- Closes the side of a field robot's battery box, and comes off to change the battery.
- Datum: the middle of the mouth's bottom edge. The mouth is 424 mm wide at the bottom, widens evenly to 530 at a height of 195, and goes straight up to 439.
- A foam gasket, 6 mm thick, lies round the mouth and must be squeezed to 3.7 mm.
- M5 nuts sit in the box's top and bottom walls, 150 mm to either side of the middle and 11.3 mm behind the mouth's plane.
- Two stiffening ribs will be joined to the inside, near the side edges.
- Load: the gasket's push only; the battery doesn't lean on it.
- Rain from above, mud from below.
- 6 a year.

With the nuts in the box's top and bottom, the door needs a flange over each. I laser-cut it from 2 mm 5052-H32 and fold two flanges; the side edges stay flat and rely on the ribs.

The flanges overlap the box from outside and keep splashes from above and below off the gasket, which has to stop any water that creeps under them. They clear the box's walls by 0.5 mm. Each reaches 30 mm back from the door's face, then ends in a 13 mm lip flared by 20°. The lip opens by another 4.4 mm and leads the door over the box's edges before the gasket touches.

The gasket sets the inner face 3.7 mm before the mouth. The screw holes therefore lie 11.3 + 3.7 + 2 = 17 mm behind the outer face. They are 5.5 mm wide, so the door has to be pressed home by hand while the screws go in.

The part in build123d (millimetres):

```python
"""Box door. Its flared flanges reach over the box's top and bottom.

The origin lies in the door's outer face, 326 above the mouth's bottom edge and 5.7 before the mouth; y points up and z into the box.
"""

import math
from build123d import *

SHEET = 2  # bends have an inside radius of one thickness
BATTERY_L = 530
BATTERY_FOOT = 424
BATTERY_TOP = 113
BATTERY_KNEE = -131
BATTERY_BOTTOM = -326
BATTERY_DOOR = -135
DOOR_SCREWS, DOOR_SCREW_Y, DOOR_FLANGE, DOOR_PLAY, DOOR_LIP = (-150, 150), -118, 30, 0.5, (13, 20)  # the lip's length and flare
CLEAR = {3: 3.4, 4: 4.5, 5: 5.5, 6: 6.6, 8: 9, 10: 11}
X, Y, Z = Vector(1, 0, 0), Vector(0, 1, 0), Vector(0, 0, 1)
CUT = Mode.SUBTRACT


def on(point, way=Z, x_dir=None):
    """A place at a point, with its z along way."""
    way = Vector(way).normalized()
    return Location(Plane(point, x_dir=x_dir or (Y if abs(way.X) > 0.9 else X), z_dir=way))


def polar(r, angle):
    return r * math.cos(math.radians(angle)), r * math.sin(math.radians(angle))


def bolt_circle(d, count, start=0, x=0, y=0):
    return [(x + u, y + v) for u, v in (polar(d / 2, start + 360 * k / count) for k in range(count))]


def outline(points, plane=Plane.XY):
    """A face through points (x, y), or (x, y, r) where the corner is rounded."""
    ends = []
    for before, here, after in zip([points[-1], *points], points, [*points[1:], points[0]]):
        at, r = Vector(*here[:2]), here[2] if len(here) > 2 else 0
        back, ahead = (Vector(*before[:2]) - at).normalized(), (Vector(*after[:2]) - at).normalized()
        half = math.radians(back.get_angle(ahead)) / 2
        middle = at + (back + ahead).normalized() * (r / math.sin(half) - r) if r else None
        ends.append((at + back * r / math.tan(half), middle, at + ahead * r / math.tan(half)))
    edges = []
    for (start, middle, end), following in zip(ends, [*ends[1:], ends[0]]):
        if middle is not None:
            edges.append(Edge.make_three_point_arc(start, middle, end))
        if (following[0] - end).length > 1e-6:
            edges.append(Edge.make_line(end, following[0]))
    face = Face(Wire(edges))
    return plane * (face if face.normal_at().Z > 0 else -face)


def strip(points, t, plane=Plane.XY):
    """The section of a bent sheet whose outside runs counter-clockwise through the points."""
    ways = [(Vector(*b) - Vector(*a)).normalized() for a, b in zip(points, points[1:])]
    inward = [Z.cross(w) for w in ways]
    mitres = [inward[0], *((a + b) / (1 + a.dot(b)) for a, b in zip(inward, inward[1:])), inward[-1]]
    turns = [0, *(math.copysign(1, a.cross(b).Z) for a, b in zip(ways, ways[1:])), 0]
    outside = [(*p, {1: 2 * t, 0: 0, -1: t}[turn]) for p, turn in zip(points, turns)]
    inside = [(p[0] + m.X * t, p[1] + m.Y * t, {1: t, 0: 0, -1: 2 * t}[turn]) for p, m, turn in zip(points, mitres, turns)]
    return outline(outside + inside[::-1], plane)


def fold_up(a, b, height, t=SHEET, short=0, lip=None):
    """A flange on the edge from a to b of a blank that lies to its left, from z = 0 to t. lip: length and angle of an outward flare."""
    a, b = Vector(*a), Vector(*b)
    along = (b - a).normalized()
    plane = Plane(a + along * short, x_dir=along.cross(Z), z_dir=-along)
    flare = bolt_circle(2 * lip[0], 1, 90 - lip[1], 2 * t, height) if lip else []
    extrude(strip([(0, 0), (2 * t, 0), (2 * t, height), *flare], t, plane), amount=(b - a).length - 2 * short, dir=along)


def drill(places, d, depth):
    with Locations(*places):
        Cylinder(d / 2, depth, align=(Align.CENTER, Align.CENTER, Align.MAX), mode=CUT)


def battery_line(top, inset=0):
    """The box as seen from the side, from its top rear corner round to the front one."""
    lean = math.atan2((BATTERY_L - BATTERY_FOOT) / 2, BATTERY_KNEE - BATTERY_BOTTOM)
    half = [(BATTERY_FOOT / 2 - inset * math.tan(math.pi / 4 - lean / 2), BATTERY_BOTTOM + inset),
            (BATTERY_L / 2 - inset, BATTERY_KNEE + inset * math.tan(lean / 2)), (BATTERY_L / 2 - inset, top)]
    return [(-x, z) for x, z in half[::-1]] + half


line = battery_line(BATTERY_TOP + DOOR_PLAY - SHEET)
line[2:4] = [(x, z + SHEET - DOOR_PLAY) for x, z in line[2:4]]
with BuildPart() as door:
    extrude(outline(line), amount=SHEET)
    fold_up(line[2], line[3], DOOR_FLANGE, lip=DOOR_LIP)
    fold_up(line[-1], line[0], DOOR_FLANGE, lip=DOOR_LIP)
    for z, s in ((BATTERY_TOP, 1), (BATTERY_BOTTOM, -1)):
        drill([on((x, z + s * (DOOR_PLAY + SHEET), DOOR_SCREW_Y - BATTERY_DOOR), s * Y) for x in DOOR_SCREWS], CLEAR[5], SHEET)

result = door.part
```
